Hot gas leaves a turbocharger upward and must turn toward a silencer. Set the origin at the middle of the pipe's lower end, with z up and x toward the silencer. The lower end points straight down, into a flange 10 thick bored 89.2. The upper end lies at x 348.5, z 268.5 and points along x. There a ring, also bored 89.2, joins it to a bellows, which takes up growth and the engine's rocking. The gas may bring the metal to 600 °C, and the pipe shakes with the engine. Lagging 20 thick goes round it. It stands under a canopy where damp air condenses after each stop. One per set, 200 sets a year.

One bend joins the two ends, so the pipe is a single tube without a weld in the gas stream. The flanges' bores call for 88.9 tube. Stainless 304 stands the heat and the damp after each stop.

The bend has a radius of 135 mm, about one and a half diameters. It leaves straight ends of 133.5 and 213.5 mm for the flange and the ring. So tight a bend stretches the outside: the wall there thins to about 135 / (135 + 44.5) = 0.75 of its start. I therefore choose 3.2 mm, which leaves some 2.4 where the pipe is weakest. A mandrel inside the tube keeps it round.

Heated by 580 K, the level run grows by about 348 × 0.000018 × 580 = 3.6 mm, which the bellows takes.

The model, in CadQuery:

```python
"""Exhaust pipe."""

import cadquery as cq

ENGINE_X, CRANK_Z = 1720, 720
TURBO_OUTLET = (-550, -260, 500)
SILENCER_Z = 1490
PIPE_D = 88.9
ELBOW_WALL = 3.2
PIPE_BEND = 135
INLET_X = 1700
BELLOWS_L = 170
FLANGE_T = 10
FLANGE_GASKET = 1.5

PIPE_RISE = SILENCER_Z - CRANK_Z - TURBO_OUTLET[2] - FLANGE_GASKET
PIPE_RUN = INLET_X - FLANGE_GASKET - FLANGE_T - BELLOWS_L - ENGINE_X - TURBO_OUTLET[0]

path = (
    cq.Workplane("XZ")
    .moveTo(0, 0)
    .lineTo(0, PIPE_RISE - PIPE_BEND)
    .tangentArcPoint((PIPE_BEND, PIPE_BEND), relative=True)
    .lineTo(PIPE_RUN, PIPE_RISE)
)

bend = (
    cq.Workplane("XY")
    .circle(PIPE_D / 2)
    .circle(PIPE_D / 2 - ELBOW_WALL)
    .sweep(path)
)

result = bend
```
